- Job: lets a lap belt's bolt pass through a hollow seat beam in a two-seat aircraft without crushing it.
- Beam: aluminium box tube 63.5 mm wide (fore and aft), 38.1 mm high, 3 mm wall, welded into the frame.
- Bolt: M10, running fore and aft, 23 mm above the beam's underside. The belt's 3 mm steel end plate lies on the front face. A 20 mm washer and a lock nut bear on the rear face.
- Load: 3.3 kN forward on each bolt, a quarter of a 150 kg person at 9 g.
- Room: 12 mm from the bolt's axis to the inside of the beam's top wall. Beside one of the four bolts, a rivet nut stands up from the beam's bottom wall to 9.1 mm below the axis.
- Outdoors, in showers.
- 20 a year.

Tightening an M10 bolt across a hollow tube would draw its 3 mm walls together, so the clamp force needs a solid path from face to face. A length of 15.9 × 2.5 mm tube gives it. I saw it to the beam's full 63.5 mm, so that it ends flush with both faces. It passes a 16 mm hole in each wall and is welded there, which is why it is 6061 like the beam. The beads are then filed flush, so that the belt's plate and the washer lie flat.

The 10.9 mm bore clears the bolt by 0.9 mm. Outside, the tube leaves 4 mm under the beam's top wall and 1.2 mm over the rivet nut, and the 20 mm washer covers its end.

The section is 105 mm². The belt's 3.3 kN presses it to 31 MPa. Beside the welds I allow 125 MPa, or 13 kN, which is well under an M10 bolt's full preload. So the bolt is tightened to about 10 kN, and the lock nut keeps it there.

CAD program (FreeCAD, mm):

```python
"""Belt sleeve. z runs aft along the bolt's axis, from the beam's front face."""

import FreeCAD as App
import Part
from FreeCAD import Vector

BEAM_W = 63.5
BELT_SLEEVE_TUBE = (15.875, 2.5)


def sleeve(bore, d, length, z=0):
    base = Vector(0, 0, z)
    outer = Part.makeCylinder(d / 2, length, base)
    return outer.cut(Part.makeCylinder(bore / 2, length, base))


d, wall = BELT_SLEEVE_TUBE

result = sleeve(d - 2 * wall, d, BEAM_W)
Part.show(result)
```
